Under a flat cover on a firefighting robot lie its control board and fuses, which must stay dry to IP65 in rain and spray. This seal lies between the cover, 232 mm square with 10 mm corner radii, and a flat lid with a 190 mm square opening whose corners have a 12 mm radius. Eight screws stand on a 212 mm square about the opening's centre, at its corners and the middles of its sides. Round each sits a metal ring, 10 mm outside and 2.5 mm high, that sets the gap. The cover is opened for service and closed again many times. One robot needs one seal, so 100 a year.

With screws 106 mm apart on thin sheet, the seal must close at low pressure, so I use soft foam, not solid rubber. Closed-cell EPDM takes up no water and stands weather. The sheet is 4 mm thick and the rings stop the cover at 2.5 mm, so it is squeezed by 38% at every screw, however hard someone tightens it.

The frame fills the whole 21 mm between the opening and the cover's edge. That leaves at least 6 mm of unbroken foam between each screw hole and the opening.

The holes are 9.6 mm, a little smaller than the rings, and grip them. Seal and rings then lift and go back as one piece, and none drops into the electronics.

It is laser-cut from sheet. At 100 a year that saves a cutting die.

The part in CadQuery (millimetres):

```python
"""Service gasket."""

import cadquery as cq

SERVICE = (190, 190)
LID_LAP = 21
LID_SCREW_OUT = 11
LIMITER_D = 10
FOAM_T = 4


def rim_screws(opening, along, across):
    """Screws round an opening, with so many pitches along and across it."""
    length, width = (size + 2 * LID_SCREW_OUT for size in opening)
    return [(length * (i / along - 0.5), width * (j / across - 0.5)) for i in range(along + 1) for j in range(across + 1) if i in (0, along) or j in (0, across)]


SERVICE_SCREWS = rim_screws(SERVICE, 2, 2)


def cover_blank(opening, screws, hole, thickness):
    return (
        cq.Workplane("XY")
        .rect(*[size + 2 * LID_LAP for size in opening])
        .extrude(thickness)
        .edges("|Z")
        .fillet(LID_LAP - LID_SCREW_OUT)
        .cut(cq.Workplane("XY").pushPoints(screws).circle(hole / 2).extrude(thickness))
    )


opening = SERVICE
screws = SERVICE_SCREWS

window = cq.Workplane("XY").rect(*opening).extrude(FOAM_T).edges("|Z").fillet(12)

gasket = cover_blank(opening, screws, LIMITER_D - 0.4, FOAM_T).cut(window)  # the holes grip the limiters

result = gasket
```
